This is the lower shell of a wheelchair's joystick pod, at the front of the right armrest. 200 a year; drinks get spilt on it.

Datum: top of its 12 mm bracket, y rearward, z up. The bracket is 28 mm wide, ends at y = -60 and has 5.5 mm holes at (0, -32) and (7, 28). The arm pad starts at y = 56.

The lid's plane crosses z = 54 at y = 0 and rises 8.5 degrees toward the front. The lid is 84 mm wide, from y = -135 to 48, with a gasket 2 to 5 mm inside its edge and a lip, 7.3 to 8.7 mm inside it, that hangs 2 mm into the shell. Its pilot holes for 2.9 mm screws, measured in its plane, are at (0, -120), (±25, -34) and (±21, 29). The joystick reaches 24 mm below it.

An M24 charge socket with a 28 mm flange faces forward at (0, -70, 22). Two 4 mm leads enter from the rear at x = -12.5 and -2.5, z = 8, through grommets for 7 mm holes in a 2.5 mm wall. Someone may lean on the nose with 500 N.

The shell flares from a narrow foot on the bracket to the wide lid, with openings at front, rear, top and bottom. A mould would need side cores, which 200 a year don't repay. I print it in PA12 powder, with walls of about 3 mm, but only about 2 mm on the slope under the nose, and seal the slightly porous surface.

The rim is 7 mm wide, so the gasket has a flat land all round. The lid's five screws come from below through deep wells and leave the top smooth. Two thick bosses take 4.2 mm tapping screws from the bracket. With 500 N on the nose the shell tips over the bracket's end, 75 mm behind it, and pulls the rear screw with about 390 N.

The socket sits in a 30 mm recess with a 4 mm wall behind its flange. The curved rear wall has a flat patch, since the grommets seal only on a flat face. Just inside it a saddle with a pilot hole lets a small bar grip both leads.

The model, in CadQuery:

```python
"""Pod body."""

import cadquery as cq
from math import atan2, cos, degrees, radians, sin, tan


def polar(radius, angle, centre=(0, 0)):
    return centre[0] + radius * cos(radians(angle)), centre[1] + radius * sin(radians(angle))


def heading(a, b):
    return degrees(atan2(b[1] - a[1], b[0] - a[0]))


POD_GROMMET_D = 7
LID = cq.Location((0, 0, 54), (1, 0, 0), -8.5)
POD_REAR = 48
POD_NOSE = -135
POD_W = 84
POD_WALL = 2.5
POD_SCREWS = [(0, -32), (7, 28)]
LID_SCREWS = [(0, -120), (-25, -34), (25, -34), (-21, 29), (21, 29)]
POD_RIM = 7
RIM_T = 3.5
SOCKET_AT = (0, -70, 22)
SOCKET_D = 24
SOCKET_FLANGE = 28
SOCKET_WALL = 4
POD_LEADS, POD_LEAD_Z, POD_LEAD_D = (-12.5, -2.5), 8, 4
CLAMP_AT, CLAMP, CLAMP_SQUEEZE = (sum(POD_LEADS) / 2, 8), (20, 8), 0.6  # a bar grips both leads behind their grommets
CLAMP_Z = POD_LEAD_Z + POD_LEAD_D / 2 - CLAMP_SQUEEZE


def rounded(*corners):
    """A polygon of corners (x, y, radius)."""
    outline = cq.Workplane()
    for i, (x, y, radius) in enumerate(corners):
        here = (x, y)
        back, on = heading(here, corners[i - 1]), heading(here, corners[(i + 1) % len(corners)])
        half = ((on - back + 180) % 360 - 180) / 2
        reach, inset = radius / tan(radians(abs(half))), radius / sin(radians(abs(half))) - radius
        start = polar(reach, back, here)
        outline = outline.lineTo(*start) if i else outline.moveTo(*start)
        outline = outline.threePointArc(polar(inset, back + half, here), polar(reach, on, here))
    return outline.close()


def pod_plan(nose, width, radius, inset=0, rear=POD_REAR):
    w = width / 2 - inset
    return rounded(
        (-w, nose + inset, radius - inset),
        (w, nose + inset, radius - inset),
        (w - 4, rear - inset, 0.85 * radius - inset),
        (4 - w, rear - inset, 0.85 * radius - inset),
    )


def pod_band(outer, inner):
    """A band round the lid's seam, between two insets."""
    band = (
        pod_plan(POD_NOSE, POD_W, 32, outer).extrude(RIM_T, both=True)
        .cut(pod_plan(POD_NOSE, POD_W, 32, inner).extrude(RIM_T, both=True))
    )
    return cq.Workplane(obj=band.val().moved(LID))


def pod_hull(inset):
    sections = [
        pod_plan(-66, 56, 20, inset, POD_REAR - 2).val().moved(cq.Location((0, 0, inset))),
        pod_plan(-88, 72, 26, inset).val().moved(cq.Location((0, 0, 20), (1, 0, 0), -4)),
        pod_plan(-120, 81, 31, inset).val().moved(LID * cq.Location((0, 0, -13))),
        pod_plan(POD_NOSE, POD_W, 32, inset).val().moved(LID),
    ]
    return cq.Workplane(obj=cq.Solid.makeLoft(sections))


def port(inset):
    width = 14.5 - 2 * inset
    return (
        cq.Workplane("XZ", origin=(sum(POD_LEADS) / 2, POD_REAR - inset, POD_LEAD_Z))
        .slot2D(POD_LEADS[1] - POD_LEADS[0] + width, width)
    )


def lid_holes(diameter, depth, below=0):
    return (
        cq.Workplane(cq.Plane(LID)).workplane(offset=-below)
        .pushPoints(LID_SCREWS).circle(diameter / 2).extrude(-depth)
    )


hull, room = pod_hull(0), pod_hull(POD_WALL + 0.5)
recess, saddle = SOCKET_FLANGE + 2, POD_LEAD_Z - POD_LEAD_D / 2
socket = cq.Workplane("XZ", origin=SOCKET_AT)
clamp = cq.Workplane(origin=(*CLAMP_AT, 0))

core = (
    room
    .cut(pod_band(0, POD_RIM))
    .union(port(POD_WALL).extrude(14))
    .cut(cq.Workplane().pushPoints(POD_SCREWS).circle(6).extrude(14))
    .cut(lid_holes(10, 60))
    .cut(socket.workplane(offset=-SOCKET_WALL).circle(recess / 2 + POD_WALL).extrude(40 + SOCKET_WALL))
    .cut(clamp.box(*CLAMP, saddle, centered=(True, True, False)))
    .cut(clamp.box(5.8, CLAMP[1], CLAMP_Z, centered=(True, True, False)))
)

body = (
    hull
    .union(port(0).extrude(12))
    .cut(port(0).extrude(-1))  # a flat seat for the grommets
    .cut(core)
    .cut(cq.Workplane().pushPoints(POD_SCREWS).circle(3.4 / 2).extrude(11.5))
    .cut(lid_holes(3.2, 8))
    .cut(lid_holes(6.5, 60, below=7))
    .cut(socket.circle(recess / 2).extrude(40))
    .cut(socket.circle((SOCKET_D + 0.5) / 2).extrude(-(SOCKET_WALL + 2)))
    .cut(
        cq.Workplane("XZ", origin=(0, POD_REAR, 0))
        .pushPoints([(x, POD_LEAD_Z) for x in POD_LEADS])
        .circle(POD_GROMMET_D / 2).extrude(POD_WALL)
    )
    .cut(cq.Workplane(origin=(*CLAMP_AT, CLAMP_Z)).circle(2.3 / 2).extrude(-7))
)

result = body
```
